- The part ties two main beams together under a cart's deck and closes one end of the battery bay. One per cart, 60 a year.
- It is welded between beam webs 1,080 mm apart. Datum: its middle, with heights below the deck's underside.
- The deck lies on its top. The edge of a removable hatch must find a ledge at least 25 mm wide there.
- On the battery's side two members, 160 mm high, are welded to it 340 mm either side of the middle. Each brings 8.6 kN.
- The deck beyond brings another 9 kN/m along it.
- A fan 120 mm square, with M4 screws on a 105 mm square, stands on the battery's side, centred 80 mm below the deck. It blows charging gas through the part.

A length of UPN 160 does all of this without welding up a section. It is as high as the members that meet it, and its 65 mm flange is the hatch's ledge. The flanges point away from the battery, so the fan sits on the flat back of the web.

The load bends it with 8.6 × 0.2 + 9 × 1.08²/8 = 3.0 kN m. With the fan's 116 mm hole taken out of the web, about 103,000 mm³ of section modulus is left, which gives 29 MPa. A hole in the middle of the height costs little, since the flanges carry the bending.

The bar is sawn to 1,080 mm, core-drilled, and tapped M4 in four places, so the fan needs no nuts behind the web.

The model, in CadQuery:

```python
"""Cross channel. It carries the battery's fan.

It lies along z from its middle. x runs down from half its height, 80 mm below the deck's underside, and y from the back of the web to the tips of the flanges.
The UPN 160 is drawn simplified, with web and parallel flanges 8 mm thick; the real bar has a web of 7.5 mm and tapered flanges of 10.5 mm.
"""

import cadquery as cq

DECK_Z = 700
DECK_T = 12
UNDER = DECK_Z - DECK_T
TRACK = 1360
BEAM_W = 280
BEAM_Z = 528
BEAM_IN = (TRACK - BEAM_W) / 2
CROSS_H = UNDER - BEAM_Z
CROSS_W = 65
CROSS_T = 8
FAN_HOLE = 116
FAN_PITCH = 105
FAN_SCREWS = [(i * FAN_PITCH / 2, j * FAN_PITCH / 2) for i in (-1, 1) for j in (-1, 1)]


def channel(height, flange, wall):
    outer = height / 2
    inner = outer - wall
    return (
        cq.Workplane("XY")
        .polyline([
            (-outer, 0),
            (outer, 0),
            (outer, flange),
            (inner, flange),
            (inner, wall),
            (-inner, wall),
            (-inner, flange),
            (-outer, flange),
        ])
        .close()
    )


result = (
    channel(CROSS_H, CROSS_W, CROSS_T)
    .extrude(BEAM_IN, both=True)
    .faces("<Y")
    .workplane(origin=(0, 0, 0))
    .hole(FAN_HOLE, CROSS_T)
    .pushPoints(FAN_SCREWS)
    .hole(4, CROSS_T)
)
```
